- Closes the underside of a small desk robot and holds its battery; 5,000 a year.
- Datum: centre of the cover's underside; x right, y rear, z up, in mm.
- Body above: 70×62 outside, corners 10, wall 2, rim at z 2.7. Four bosses, 4.4 across with 1.6 pilots, end at z 9 at (±24, −22.5) and (±26, 22.5).
- Rubber feet, 12 across, stick to the underside at (±26, ±21) and should hide any screws.
- Cell: 52.5×34.5×5.3, 20 g, on a 40×26×0.5 foam pad; it must be replaceable. Over it, sockets begin at z 8.6.
- Sensor board: 18 wide, y −27.6 to −26.4, lower edge at z 2.7. Its guides on the body reach down to z 2.9 within x ±10.6.
- A hand leaning on the robot sends 100 N into the feet.
- It must not go on back to front.

The bosses end 9 mm up, so four hollow towers rise to meet them. Each has a 1 mm cup that centres the boss tip and a well that lets a short screw in from below. The feet cover the wells, and the leaning load, 25 N a tower if shared evenly and the rim takes none, goes nearly straight down into them.

I mould the cover in ABS with a 2 mm floor. A lip 2 mm high enters the body with 0.15 mm a side. It is cut away for 23 mm at the front, where the sensor guides come down. Turned round, the lip hits those guides and the screws miss.

The pad lies in a 0.5 mm recess, so the cell rests level with the floor and keeps clear of the sockets. Low ribs leave a bay of 54.5 × 36 mm round it. A ledge and a back stop hold the sensor board's lower edge. A bevel, 3 mm wide and 2.2 mm high, runs round the outside.

The model, in build123d:

```python
"""Bottom cover."""

from build123d import *

WIDTH = 70
DEPTH = 62
CORNER_R = 10
BEVEL_W, BEVEL_H = 3, 2.2
SEAM_Z = 4.2  # the cover meets the base shell just over the bevel
FOOT_H = 1.5
DRAFT = 0.5  # the lip and the bay's ribs lean in by twice this angle
WALL, RIB, ROOT_R = 2, 1.2, 0.5
PLAY = 0.1  # a side, between pieces that locate each other
LEAD_IN = 0.3
BOSS_D = 4.4
CLEAR_D = 2.3
WELL_D, CUP_D, CUP_DEEP = 4.6, 7, 1  # a well takes a screw's head; the cup over it takes a boss's tip
COVER_CUP_Z = 10.5
COVER_LIP = 2
COVER_SCREWS = [(-24, -22.5), (24, -22.5), (-26, 22.5), (26, 22.5)]  # under the feet; they line up one way round only
CELL_PAD_L, CELL_PAD_W, CELL_PAD_T, CELL_PAD_R = 40, 26, 0.5, 2
BAY_L, BAY_W, BAY_H = 54.5, 36, 3
WINDOW_Y = -28.8  # front of the flange on the sensor's window; the sensor board stands against its back
WINDOW_FLANGE = 1.2
SENSOR_W = 18
SENSOR_T = 1.2
SENSOR_Y = WINDOW_Y + WINDOW_FLANGE + SENSOR_T
UP = (Align.CENTER, Align.CENTER, Align.MIN)


def level(z):
    return Plane.XY.offset(z)


def at(spots, z):
    return Locations([(x, y, z) for x, y in spots])


def post(tip_d, root_d, length):
    """A cone from its tip at z = 0 up to its root, which runs out in a radius."""
    with BuildPart() as cone:
        with BuildSketch(Plane.XZ):
            with BuildLine():
                start, end = (root_d / 2, length - ROOT_R), (root_d / 2 + ROOT_R, length)
                Polyline(end, (0, length), (0, 0), (tip_d / 2, 0), start)
                RadiusArc(start, end, ROOT_R)
            make_face()
        revolve(axis=Axis.Z)
    return cone.part


def screw_tower(foot_d, height):
    """A hollow tower: a screw goes up its well into a boss, whose tip sits in the cup on top. Gives the outside and the hollow."""
    with BuildPart() as outside:
        with Locations((0, 0, height + CUP_DEEP)):
            add(post(CUP_D, foot_d, height + CUP_DEEP - WALL), rotation=(180, 0, 0))
    with BuildPart() as hollow:
        Cone(foot_d / 2 - RIB, WELL_D / 2, height - WALL, align=UP)
        Cylinder(CLEAR_D / 2, height, align=UP)
        with Locations((0, 0, height)):
            Cone(BOSS_D / 2 + 1.5 * PLAY, BOSS_D / 2 + 2.5 * PLAY, CUP_DEEP, align=UP)
    return outside.part, hollow.part


rim, inset = SEAM_Z - FOOT_H, WALL + 1.5 * PLAY
tower, well = screw_tower(CUP_D + 0.2, COVER_CUP_Z - FOOT_H)
with BuildPart() as cover:
    with BuildSketch():
        RectangleRounded(WIDTH, DEPTH, CORNER_R)
    extrude(amount=rim)
    underside = cover.faces().sort_by(Axis.Z)[0]
    chamfer(underside.edges(), BEVEL_W, BEVEL_H, reference=underside)
    fillet(cover.edges().filter_by_position(Axis.Z, BEVEL_H - 0.01, BEVEL_H + 0.01), 0.8)
    fillet(cover.edges().group_by(Axis.Z)[0], 1.5)
    # Locating lip, open for the sensor board's guides
    with BuildSketch(level(rim)):
        RectangleRounded(WIDTH - 2 * inset, DEPTH - 2 * inset, CORNER_R - inset)
    extrude(amount=COVER_LIP, taper=2 * DRAFT)
    chamfer(cover.edges().group_by(Axis.Z)[-1], LEAD_IN)
    with BuildSketch(level(WALL)):
        RectangleRounded(WIDTH - 2 * (inset + RIB), DEPTH - 2 * (inset + RIB), CORNER_R - inset - RIB)
    extrude(amount=rim + COVER_LIP, mode=Mode.SUBTRACT)
    fillet(cover.edges().filter_by_position(Axis.Z, WALL - 0.01, WALL + 0.01), ROOT_R)
    with Locations((0, -DEPTH / 2, rim)):
        Box(SENSOR_W + 5, 10, COVER_LIP, align=UP, mode=Mode.SUBTRACT)
    # Ledge and back stop of the sensor board
    with Locations((0, SENSOR_Y - SENSOR_T, WALL)):
        Box(10, 2 * (SENSOR_T + PLAY), rim - WALL, align=UP)
    with Locations((0, SENSOR_Y + PLAY + RIB / 2, WALL)):
        Box(10, RIB, 2, align=UP)
    # Cell bay, with a seat for the pad
    with BuildSketch(level(WALL)):
        RectangleRounded(CELL_PAD_L + 1, CELL_PAD_W + 1, CELL_PAD_R)
    extrude(amount=-CELL_PAD_T, mode=Mode.SUBTRACT)
    with BuildSketch(level(WALL)):
        with GridLocations(0, BAY_W + RIB, 1, 2):
            Rectangle(36, RIB)
        with GridLocations(BAY_L + RIB, 0, 2, 1):
            Rectangle(RIB, 10)
    extrude(amount=BAY_H, taper=2 * DRAFT)
    # Screw wells under the feet
    with at(COVER_SCREWS, 0):
        add(tower)
        add(well, mode=Mode.SUBTRACT)

result = cover.part
```
